- Joins two AA cells in series at one end of a toy's battery bay.
- Datum: the bay's floor at its end wall, midway between the two cells.
- Cells: axes 14.7 mm apart, 7.15 mm above the floor. One touches with its pip; the other through a 5.5 mm coil spring that is soldered on.
- Bay: ribs 20.9 mm apart flank the plate, and lips near the floor leave 0.6 mm between themselves and the wall.
- A slot through the 1.6 mm floor, 3.8 mm wide and 1.2 mm from the wall inward, is there to hold the plate down.
- The bay's lid is 15 mm above the floor.
- Current 0.8 A; spring push up to 10 N, backed by the wall.
- Damp air, and cells may leak a little.
- 200,000 a year, fitted by hand without extra parts.

The plate only has to conduct, take solder and stay put. Steel strip of 0.5 mm does that cheaply, and nickel plating keeps it from rusting and lets the spring be soldered. Over 14.7 mm of a 6 mm² section its resistance is about 0.3 milliohm, nothing at 0.8 A.

It is 20.7 mm wide, which fits between the ribs, and 12 mm high. That covers the spring, whose top is 9.9 mm above the floor, and stays clear of the lid. The 0.5 mm sheet slides behind the lips with 0.1 mm to spare.

A tag, 3.2 mm wide and 5 mm long, goes through the floor's slot and is folded over behind it, with a 0.5 mm inside radius. That holds the plate without screw or glue. The blank is flat with 0.4 mm corners, so at 200,000 a year one blanking die makes it in a stroke, and the fold is done in the bay.

CAD program (CadQuery, mm):

```python
"""Bridge plate. As fitted, with its tag folded over behind the floor of the bay.

It is drawn lying on its back: y is the height above the bay's floor, and z points from the end wall along the cells.
"""

import math
import cadquery as cq

CELL_PITCH = 14.7
BAY_WALL = 1.6
CONTACT_T, CONTACT_W, CONTACT_H, TAG_W, TAG_L = 0.5, 6, 12, 3.2, 5
CONTACT_R, TAG_BEND = 0.4, 0.5

half = (CONTACT_W + CELL_PITCH) / 2
start, r = TAG_BEND - BAY_WALL - 0.05, TAG_BEND + CONTACT_T / 2
leg = TAG_L + start - r * math.pi / 2

# the flat plate, with its tag up to the start of the bend
plate = (
    cq.Workplane("XY")
    .polyline([(-half, 0), (-TAG_W / 2, 0), (-TAG_W / 2, start), (TAG_W / 2, start), (TAG_W / 2, 0), (half, 0), (half, CONTACT_H), (-half, CONTACT_H)])
    .close()
    .extrude(CONTACT_T)
    .edges("|Z and (not <Y)")
    .fillet(CONTACT_R)
)

# the bend and the upright leg of the tag
outer = TAG_BEND + CONTACT_T
c = math.sqrt(0.5)
tag = (
    cq.Workplane("YZ")
    .moveTo(start, 0)
    .threePointArc((start - outer * c, outer - outer * c), (start - outer, outer))
    .lineTo(start - outer, outer + leg)
    .lineTo(start - TAG_BEND, outer + leg)
    .lineTo(start - TAG_BEND, outer)
    .threePointArc((start - TAG_BEND * c, outer - TAG_BEND * c), (start, CONTACT_T))
    .close()
    .extrude(TAG_W / 2, both=True)
)

result = plate.union(tag)
```
